- Two of these hold up the rear edge of an electronics tray over a rover's chassis. The front edge has its own supports.
- Datum: top of the chassis floor, z = 0.
- Below: the floor is 3 thick, with a 3.3 mm hole under the post for a 2.9 × 13 tapping screw from beneath.
- Above: a cover's underside at z 128.6. Cover and tray together are 4.4 thick and take the same screw from above.
- Load per post: 5 N down over bumps, 1 N sideways on a slope.
- The tray comes off for service, so the upper screw is driven many times.
- Water may stand on the floor for a while; air up to 45 °C.
- Ten a year.

A spacer with a thread in each end is bar stock, sawn to 128.6 mm and drilled in a jig. Acetal fits the conditions: it takes up hardly any water, so the length stays true, and a tapping screw can be driven into it again and again.

The screws set the diameter. Each end has a 2.3 mm hole, and an 8 mm bar leaves 2.85 of wall round it, enough not to split. The holes are 11 deep: the lower screw enters by 10 mm and the upper by 8.6, so neither bottoms before it clamps.

The loads ask for less. Sideways, 1 N at half the length gives 64 N mm on 50 mm³, or 1.3 MPa. As a column the post would buckle only near 300 N. Both ends are alike, so it cannot be fitted upside down.

The part in FreeCAD (millimetres):

```python
"""Carrier post."""

import FreeCAD as App
import Part
from FreeCAD import Vector

PILOT = 2.3
FLOOR_Z = 21
SADDLE_Z = 152
SADDLE_T = 2.4
CARRIER_POST_D = 8
CARRIER_POST_L, CARRIER_POST_PILOT = SADDLE_Z - SADDLE_T - FLOOR_Z, 9
Z = Vector(0, 0, 1)


def rod(start, way, d, length):
    """A cylinder from start along way."""
    return Part.makeCylinder(d / 2, length, start, way)


CARRIER_POST_HOLES = [(Vector(0, 0, z), way, PILOT, CARRIER_POST_PILOT + 2) for z, way in ((0, Z), (CARRIER_POST_L, -Z))]

post = rod(Vector(0, 0, 0), Z, CARRIER_POST_D, CARRIER_POST_L)
for start, way, d, depth in CARRIER_POST_HOLES:
    post = post.cut(rod(start, way, d, depth))

result = post
Part.show(result)
```
